An upright column carries a laser head on a long arm. It needs a foot that joins it to a 10 mm aluminium base plate, and that lets a fitter take the complete column off from above.

Measure from the column's screw axis. The column ends in a plate 12 mm thick, which reaches ±62.5 mm fore and aft, and from −34 to +33 mm across; its cover reaches +35.5. Screws of M4 pass through that plate into threads in the column at ±57 fore and aft, and at −27 and +12 across. They can only go in from below.

The base plate may be tapped and dowelled wherever you choose. Its underside is hard to reach once the machine stands.

Arm and head weigh about 8.5 kg; assume that all of it hangs 500 mm forward. After refitting, the head must point where it did before. One per machine, 200 a year.

Two sets of screws work in opposite directions here. Four M4 screws come up from below into the column, with heads sunk 4.5 mm so that the foot lies flat. Four M6 screws go down into the base and must be reachable beside the column.

That sets the outline: 150 × 130 mm. The M6 holes stand at ±63 mm fore and aft and ±53 across, so their 10 mm heads clear both column and cover.

The load is 8.5 × 9.81 × 0.5 = 42 N m. Over the 126 mm between the screw pairs this is 330 N, or 165 N a screw.

Two 5 mm dowels at ±67 mm bring the column back to its old direction. One has a round hole and the other a slot pointing at it, so a small pitch error does not jam them.

The foot is milled from 6061 plate to 10 mm and faced on both sides, since any taper would lean the column.

CAD program (build123d, mm):

```python
"""Column foot, drawn upside down: the column stands on z = 0, and z = 10 lies on the base plate.

x runs fore and aft and y across; the column's screw axis is at x = 0, y = 34.
"""

from collections import namedtuple
from build123d import *

UP = (0, 0, 1)
DOWN = (0, 0, -1)
HANGS = (Align.CENTER, Align.CENTER, Align.MAX)
PITCH = {3: 0.5, 4: 0.7, 5: 0.8, 6: 1, 16: 1.5, 25: 1.5}
CLEARANCE = {3: 3.4, 4: 4.5, 5: 5.5, 6: 6.6}
COUNTERBORE = {3: 6, 4: 7.5, 5: 9.5, 6: 14}
DRILL_POINT = 0.3  # a 118 degree point, in diameters
LEAD_IN = 0.5
REAM_STOCK = 0.2
DOWEL_FLOAT = 2
Holes = namedtuple("Holes", "kind d points way depth through head sink run", defaults=(True, 0, 0, None))


def drilled(d, points, way, depth, through=True):
    return Holes("drilled", d, points, way, depth, through)


def clear(size, points, way, depth):
    return drilled(CLEARANCE[size], points, way, depth)


def reamed(d, points, way, depth, through=True):
    return Holes("reamed", d, points, way, depth, through, d + 2 * LEAD_IN)


def counterbored(size, points, way, depth, sink):
    return Holes("counterbored", CLEARANCE[size], points, way, depth, True, COUNTERBORE[size], sink)


def slotted(d, points, way, depth, run, through=True):
    """Milled slots; run leads from the centre of one end to that of the other."""
    return Holes("slotted", d, points, way, depth, through, run=run)


def located(d, points, way, depth, through=True):
    """For a pair of dowels: a reamed hole, and a slot that points at it and takes up any error of pitch."""
    run = (Vector(points[1]) - Vector(points[0])).normalized() * DOWEL_FLOAT
    return [reamed(d, points[:1], way, depth, through), slotted(d, points[1:], way, depth, run, through)]


def both(half, middle=0):
    return middle - half, middle + half


def grid(xs, ys, zs):
    """All points with these coordinates; each is a number or several."""
    xs, ys, zs = (v if isinstance(v, (list, tuple)) else [v] for v in (xs, ys, zs))
    return [(x, y, z) for z in zs for y in ys for x in xs]


SCREW_Z = 34
DOWEL_SLIP = 5.03
PORT_Y, PORT_Z = both(57), (7, 46)
PLATE_T = 10
PLATE_R = 3
COLUMN_FOOT_L, COLUMN_FOOT_W = 150, 130
COLUMN_FOOT_HOLES = clear(6, grid(both(63), both(53, SCREW_Z), 0), UP, PLATE_T)
COLUMN_FOOT_SCREWS = counterbored(4, grid(PORT_Y, PORT_Z, PLATE_T), DOWN, PLATE_T, 4.5)
COLUMN_FOOT_DOWELS = located(DOWEL_SLIP, grid(both(67), SCREW_Z, PLATE_T), DOWN, PLATE_T)


def mouths(*rows, out=0):
    """A place at each hole's mouth, or so far out of it, with z pointing out of the hole."""
    return [Plane(Vector(p) - Vector(h.way) * out, z_dir=-Vector(h.way)).location for h in rows for p in h.points]


def pilot(h):
    """Diameter and depth of the hole that is drilled before the tap or reamer."""
    return (h.d - PITCH[h.d], h.depth + 1.6 * PITCH[h.d]) if h.kind == "tapped" else (round(h.d - REAM_STOCK, 1), h.depth + 0.6)


def slot_outlines(h):
    run = Vector(h.run)
    with BuildSketch(*[Plane(p, run, h.way) for p in h.points]) as outlines:
        SlotCenterToCenter(run.length, h.d)
    return outlines.sketch


def cut_holes(*rows):
    """Cuts rows of holes, with their counterbores, countersinks and lead-ins, in the part being built."""
    for h in rows:
        if h.kind == "slotted":
            extrude(slot_outlines(h), h.depth, mode=Mode.SUBTRACT)
            continue
        with Locations(*mouths(h)):
            Cylinder(h.d / 2, h.depth, align=HANGS, mode=Mode.SUBTRACT)
            if h.kind in ("tapped", "reamed") and not h.through:
                Cylinder(pilot(h)[0] / 2, pilot(h)[1], align=HANGS, mode=Mode.SUBTRACT)
            if h.kind == "pin seat":
                with Locations((0, 0, -h.depth)):
                    Cone(0, h.d / 2, DRILL_POINT * h.d, align=HANGS, mode=Mode.SUBTRACT)
            if h.sink:
                Cylinder(h.head / 2, h.sink, align=HANGS, mode=Mode.SUBTRACT)
            elif h.head:
                Cone(h.d / 2, h.head / 2, (h.head - h.d) / 2, align=HANGS, mode=Mode.SUBTRACT)


with BuildPart() as foot:
    with BuildSketch(), Locations((0, SCREW_Z)):
        RectangleRounded(COLUMN_FOOT_L, COLUMN_FOOT_W, PLATE_R)
    extrude(amount=PLATE_T)
    cut_holes(COLUMN_FOOT_HOLES, COLUMN_FOOT_SCREWS, *COLUMN_FOOT_DOWELS)

result = foot.part
```
